- Closes the mouth of a battery tunnel so that the 14 kg battery can't slide out when the robot is jolted.
- Heights run from the tunnel's floor, widths from its middle.
- The mouth is 208 mm wide, in a 6 mm steel wall. Two M6 threads in that wall are at ±118 mm, 37 mm up.
- The battery ends 4 mm inside the wall's outer face. A foam pad, 160 × 20 mm, fills that gap.
- The battery's handle sticks out from 60 mm up and must stay free.
- Jolt: 10 m/s² outward.
- It comes off at each battery change.
- 300 a year.

A straight bar across the mouth does the job. It is laser-cut from 6 mm S235, 260 × 24 mm, with a 6.6 mm hole at each end for the given threads.

The width of 24 mm carries the whole 20 mm pad and ends 11 mm below the handle.

The jolt pushes with 14 kg × 10 m/s² = 140 N. Taken at mid-span, 140 × 236 / 4 / 144 mm³ = 57 MPa, and the bar gives 0.4 mm. Both are small, so it needs no rib or bend.

Corners of 6 mm radius suit a part that is handled often.

The model, in CadQuery:

```python
"""Battery latch, drawn flat: y is the height, and the origin lies in the bar's middle, 37 above the tunnel's floor."""

import cadquery as cq

WEB_T = 6
LATCH_X = 118
CLEAR = {3: 3.4, 4: 4.5, 5: 5.5, 6: 6.6, 8: 9, 10: 11, 12: 13.5}  # ISO 273 medium
SIDES = (1, -1)

result = (
    cq.Workplane("XY")
    .box(2 * LATCH_X + 24, 24, WEB_T, centered=(True, True, False))
    .edges("|Z")
    .fillet(6)
    .faces(">Z")
    .workplane(origin=(0, 0, WEB_T))
    .pushPoints([(s * LATCH_X, 0) for s in SIDES])
    .hole(CLEAR[6])
)
```
